In four places on the welding station the cable harness has to run clear of the surface it is fixed to. Design one support for all four.

At each place there is a flat seat at least 22 mm across with an M6 thread in its middle. On the arm's elbow that seat is a 4 mm steel bracket with a 6.6 mm hole, and the thread lies in the housing beneath it, so the screw there must reach 4 mm further. A rubber-lined cable clip, with a foot 14 mm wide and a hole for M6, must sit 48 mm above that seat. The cable's centre lies up to 16 mm higher still. The moving harness tugs at it sideways with about 50 N, in any direction. Spatter and grinding dust are about. With 150 stations a year we need 600.

A plain round spacer is enough: 16 mm in diameter and 48 mm long, with a 6.6 mm hole right through. One long M6 screw clamps clip, post and seat together, so the post needs no thread of its own.

The diameter is set by its two ends. It supports the full 14 mm width of the clip's foot and stays inside the 22 mm seat. The tug gives 50 N × 64 mm = 3.2 N m at the foot. A screw tightened to 5 kN keeps a 16 mm foot closed up to about 5,000 × 16 / 8 = 10 N m.

It is turned from 6061 bar in a collet, drilled, parted off with small chamfers and anodised. Both ends are alike, so it can't be fitted the wrong way round.

CAD program (build123d, mm):

```python
"""Clip post."""

import math
from collections import namedtuple
from build123d import *

X, Y, Z, ORIGIN = Vector(1, 0, 0), Vector(0, 1, 0), Vector(0, 0, 1), Vector(0, 0, 0)
CUT = Mode.SUBTRACT
LEAD_IN = 0.5
CLEARANCE = {2.5: 2.9, 3: 3.4, 4: 4.5, 5: 5.5, 6: 6.6, 8: 9, 10: 11, 12: 13.5, 16: 17.5}  # ISO 273 medium
COUNTERBORE = {3: 6, 4: 8, 5: 10, 6: 11, 8: 15, 10: 18, 12: 20, 16: 30}
POST_L = 48
Drilled = namedtuple("Drilled", "at out d depth tap tap_depth flat ream", defaults=(0, 0, False, False))


def facing(at, out, angle=0):
    """The plane through a point with that normal, turned about it by angle."""
    out = Vector(out).normalized()
    across = Y if abs(out.X) > 0.99 else (X - out * out.X).normalized()
    return Plane(Vector(at), x_dir=across.rotate(Axis(ORIGIN, out), angle), z_dir=out)


def toward(at, out, angle=0):
    return facing(at, out, angle).location


def outline(corners):
    """A face from corners (x, y) or (x, y, radius)."""
    points, ends, edges = [Vector(*c[:2]) for c in corners], [], []
    for k, corner in enumerate(corners):
        here = points[k]
        back, on = (points[k - 1] - here).normalized(), (points[(k + 1) % len(points)] - here).normalized()
        radius, half = corner[2] if len(corner) > 2 else 0, math.radians(back.get_angle(on)) / 2
        middle = here + (back + on).normalized() * (radius / math.sin(half) - radius) if radius else None
        ends.append((here + back * (radius / math.tan(half)), middle, here + on * (radius / math.tan(half))))
    for k, (start, middle, end) in enumerate(ends):
        if (start - ends[k - 1][2]).length > 1e-6:
            edges.append(Edge.make_line(ends[k - 1][2], start))
        if middle is not None:
            edges.append(Edge.make_three_point_arc(start, middle, end))
    face = Face(Wire(edges))
    return face if face.normal_at().Z > 0 else -face


def eased(profile, chamfer_by=LEAD_IN):
    """A turned profile (r, z) with a lead-in chamfer on each square outside corner."""
    points, out = [Vector(*p) for p in profile], []
    sense = sum(points[k - 1].cross(p).Z for k, p in enumerate(points))
    for k, p in enumerate(points):
        a, b = p - points[k - 1], points[(k + 1) % len(points)] - p
        if p.X > 0 and a.cross(b).Z * sense > 0 and abs(a.dot(b)) < 1e-6 and min(a.length, b.length) > 2.2 * chamfer_by:
            out += [p - a.normalized() * chamfer_by, p + b.normalized() * chamfer_by]
        else:
            out.append(p)
    return [(p.X, p.Y) for p in out]


def stepped(outside, inside=(), start=0, chamfer_by=LEAD_IN):
    """A turned profile from steps (diameter, z where it ends), outside and inside."""
    def line(steps):
        return [p for (d, z), before in zip(steps, [start] + [s[1] for s in steps]) for p in ((d / 2, before), (d / 2, z))]
    return eased(line(outside) + line(inside or [(0, outside[-1][1])])[::-1], chamfer_by)


def turned(profile, at=ORIGIN, way=Z, mode=Mode.ADD):
    """Revolves a profile (r, z) about a line."""
    revolve(toward(at, way) * (Plane.XZ * outline(profile)), Axis(Vector(at), way), mode=mode)


def plain(points, out, d, depth):
    """Flat-bottomed or through holes."""
    return [Drilled(Vector(p), out, d, depth, flat=True) for p in points]


def clear(points, out, m, depth, sink=0):
    """Clearance holes for a screw size, counterbored sink deep."""
    return (plain(points, out, COUNTERBORE[m], sink) if sink else []) + [Drilled(Vector(p), out, CLEARANCE[m], depth) for p in points]


def drill(holes):
    """Cuts holes; threads stand at their major diameter."""
    for wide in sorted({h.d for h in holes}, reverse=True):
        tools = []
        for h in (h for h in holes if h.d == wide):
            r, point = h.d / 2, 0 if h.flat else 0.3 * h.d
            mouth = [(h.tap / 2, 0), (h.tap / 2, -h.tap_depth), (r, -h.tap_depth)] if h.tap else [(r, 0)]
            tools.append(toward(h.at, h.out) * Solid.revolve(Plane.XZ * outline([(0, 0), *mouth, (r, -h.depth), (0, -h.depth - point)]), 360, Axis.Z))
        add(tools, mode=CUT)


POST_PROFILE = stepped([(16, POST_L)])
POST_HOLES = clear([(0, 0, POST_L)], Z, 6, POST_L)
profile = POST_PROFILE
holes = POST_HOLES

with BuildPart() as part:
    turned(profile)
    drill(holes)

result = part.part
```
